- The first shelf in the electronics tower of a test drone. It carries a flight controller above the battery.
- Datum: the tower's centre, x forward.
- Posts: M3 standoffs, 5.5 mm across flats, at (±42, ±42), clamping from above and below.
- Controller: 42 x 45 mm, 26 g, centred at (41, -14.5) on a 36 x 32 mm foam pad.
- Battery: its top is 2 mm under the shelf.
- Leads climb past both front corners, beyond x 47: one bundle at y below -44, the other at y above 25.
- The front propeller's tips pass 78 mm from the centre, higher up.
- One a year.

The controller weighs 26 g, so the shelf is set by its outline more than by strength. It is routed from 1.6 mm FR4, which insulates the controller from the pack below.

The main part reaches x ±47 and y ±50, enough to surround the four post holes. Only the front has to go further. A tongue runs out to x 63 between y -43 and 20, so the whole controller has laminate under it. It stops 15 mm short of the propeller's circle in plan. On either side of the tongue the corners stay open, and the leads climb there.

Behind the controller a 40 x 50 mm window saves about 6 g, and four slots of 22 x 7 mm lighten the two side edges. The foam pad keeps solid plate under all of it. No screw head hangs below, where the battery leaves only 2 mm.

The model, in OpenSCAD:

```openscad
// Lower deck.

$fn = 96;

M3_CLEAR = 3.4;
POST = 42;
DECK_T = 1.6;
POSTS = [[POST, POST], [POST, -POST], [-POST, -POST], [-POST, POST]];
DECK1 = [[63, 20, 3], [47, 20, 3], [47, 50, 5], [-47, 50, 5], [-47, -50, 5], [47, -50, 3], [47, -43, 3], [63, -43, 3]];
DECK1_WINDOWS = [[-13, -44, 22, 7], [13, -44, 22, 7], [-13, 44, 22, 7], [13, 44, 22, 7], [-14, 0, 40, 50]];  // x, y, length, width

function xy(c) = [c[0], c[1]];
function unit(v) = v / norm(v);

// A flat outline through square corners (x, y, radius).
module rounded(corners) {
    n = len(corners);
    steps = $fn / 4;
    polygon([
        for (i = [0 : n - 1])
            let (
                p = xy(corners[i]),
                r = corners[i][2],
                u = unit(xy(corners[(i + n - 1) % n]) - p),
                v = unit(xy(corners[(i + 1) % n]) - p)
            )
            for (k = [0 : steps])
                let (a = 90 * k / steps)
                p + r * (u * (1 - sin(a)) + v * (1 - cos(a)))
    ]);
}

module rounded_rectangle(length, width, r) {
    offset(r = r)
        square([length - 2 * r, width - 2 * r], center = true);
}

linear_extrude(height = DECK_T)
    difference() {
        rounded(DECK1);
        for (w = DECK1_WINDOWS)
            translate([w[0], w[1]])
                rounded_rectangle(w[2], w[3], 2);
        for (p = POSTS)
            translate(p)
                circle(r = M3_CLEAR / 2);
    }
```
